- Stiffens a rubber bearing seal; the rubber is moulded onto it and must bond.
- Datum: the outer ring's shoulder on which the seal rests. Outward is positive.
- The seal's bead snaps into a groove of 97.8 mm diameter, from 0 to 2 mm, and presses hardest at 1.1 to 1.6 mm. The case must back it there.
- The seal's flexible lip rubs on a turning ring of 68.7 mm diameter, which the case must never touch.
- A ball cage runs 1 mm inside the datum; a rotating steel disc passes 3.4 mm outside it.
- The mould needs a bare edge to centre the case.
- 40,000 a year, for a few cents each.

A shallow cup does this with one bend. It is 0.5 mm DC01 strip, blanked to its developed size so that the drawn rim needs no trimming, and pierced in the same die. It is then phosphated and coated with a bonding agent, which ties the rubber to the steel as it cures; phosphate alone would let it peel.

The outside is 93 mm, which leaves 2.4 mm of rubber to the bottom of the groove, enough to squeeze and spring back. The rim turns outward to 1.8 mm, so steel stands behind the bead where it presses hardest. It also stays well short of the rotating disc.

The bore is 73 mm. That keeps the steel 2.15 mm away from the turning ring and gives the lip length to flex. Its cut edge is the face that centres the case in the mould. The bend's inside radius is 1 mm, twice the sheet.

CAD program (CadQuery, mm):

```python
"""Seal case. A shallow cup that stiffens the seal; z = 0 lies on the outer ring's shoulder."""

import cadquery as cq

case_sheet, case_bore, case_outside, case_height, case_bend = 0.5, 73, 93, 1.8, 1
radius = case_bend + case_sheet

result = (
    cq.Workplane("XZ")
    .moveTo(case_bore / 2, 0)
    .lineTo(case_outside / 2 - radius, 0)
    .tangentArcPoint((case_outside / 2, radius), relative=False)
    .lineTo(case_outside / 2, case_height)
    .lineTo(case_outside / 2 - case_sheet, case_height)
    .lineTo(case_outside / 2 - case_sheet, radius)
    .tangentArcPoint((case_outside / 2 - radius, case_sheet), relative=False)
    .lineTo(case_bore / 2, case_sheet)
    .close()
    .revolve(360, (0, 0, 0), (0, 1, 0))
)
```
